A toy robot shuffles on small wheels in its soles, which must turn when the foot goes forward and lock when it pushes back. This piece is the wheel's body.

- It runs on a 2 mm steel axle, 6 mm above the floor, between cheeks 10.5 mm apart.
- On one side of the middle it carries a soft tyre: 12 mm outside, 7.3 mm bore, 4.4 mm wide. The tyre must not slip or wander.
- On the other side, a fixed tooth points at the axle from the front. Its tip is 5.45 mm from the axle's centre while the foot goes forward, and 4.45 mm while it pushes, since the axle slides by 1 mm.
- The locking side stays clear of the floor.
- Grip at the tread: up to 3 N. Travel lost in turning before it locks, besides the axle's slide: under 3 mm.
- 800,000 a year, in indoor dust.

The tooth's two distances fix the locking side. Ribs that reach 5.0 mm from the axle pass the tooth by 0.45 mm when free, and overlap it by 0.55 mm when the foot pushes. They also stay 1 mm off the floor. With 14 ribs the wheel turns at most 26° before one catches, which is 2.7 mm at the tread.

3 N at 6 mm is 18 N mm, or about 4 N on a rib. Acetal takes that easily and runs on steel without oil. The bore is 2.12 mm.

The tyre's seat is 7.6 mm across, so the 7.3 mm bore is stretched by 4 % and grips. The ribbed part forms a shoulder on one side of it, and the foot's cheek lies close on the other. A chamfer at the seat's end helps the tyre on.

The body is 10 mm long. A ring-shaped groove, 4 mm deep, thins the ribbed end to walls of about 1 mm, which helps the ribs stay true. The tyre's end is solid, 2.7 mm thick from bore to seat, so it cools last and shrinks more. Half a per cent more would take 0.04 mm off the seat, which stretches the tyre by 0.3 mm, and 0.01 mm off the bore, which has 0.12 mm of play. Both can spare it.

The part in FreeCAD (millimetres):

```python
"""Roller."""

import math
import FreeCAD as App
import Part
from FreeCAD import Vector

ROLLER_R = 5.0
ROLLER_W = 10.0
ROLLER_RIBS = 14
TYRE_SEAT_D = 7.6
TYRE_GAP = 0.5
PIN_D = 2.0


def make_rib(height):
    """One rib of the ratchet, on +x."""
    root = 1.1 / 2
    tip = root - 1 / math.tan(math.radians(75))
    points = [(ROLLER_R - 1, -root), (ROLLER_R, -tip), (ROLLER_R, tip), (ROLLER_R - 1, root)]
    spots = [Vector(x, y, -TYRE_GAP) for x, y in points]
    return Part.Face(Part.makePolygon(spots + spots[:1])).extrude(Vector(0, 0, height))


def make_roller():
    # A ratchet, which stays clear of the floor, beside the seat of the tyre
    end, seat = ROLLER_W / 2, TYRE_SEAT_D / 2
    origin, up = Vector(0, 0, 0), Vector(0, 0, 1)

    # The seam of the disc lies under the first rib
    disc = Part.makeCylinder(ROLLER_R - 0.75, end + TYRE_GAP, Vector(0, 0, -TYRE_GAP))
    disc = disc.rotated(origin, up, 90)
    rib = make_rib(end + TYRE_GAP)
    ribs = [rib.rotated(origin, up, 90 + i * 360 / ROLLER_RIBS) for i in range(ROLLER_RIBS)]

    tyre_seat = Part.makeCylinder(seat, end - 0.4, Vector(0, 0, 0.4 - end))
    seat_chamfer = Part.makeCone(seat - 0.4, seat, 0.4, Vector(0, 0, -end))
    roller = disc.multiFuse(ribs + [tyre_seat, seat_chamfer]).removeSplitter()

    groove = Part.makeCone(3.15, 3.22, end - 0.5, Vector(0, 0, 1))
    groove = groove.cut(Part.makeCone(2.15, 2.08, end - 0.5, Vector(0, 0, 1)))
    bore = Part.makeCylinder((PIN_D + 0.12) / 2, ROLLER_W, Vector(0, 0, -end))
    return roller.cut(groove).cut(bore).cut(lead_in(PIN_D + 0.12, -end))


def lead_in(d, z):
    """The chamfer at the mouth of a bore along z."""
    r = (d + 0.6) / 2
    return Part.makeCone(r, r - 0.4, 0.4, Vector(0, 0, z - 0.05))


result = make_roller()
Part.show(result)
```
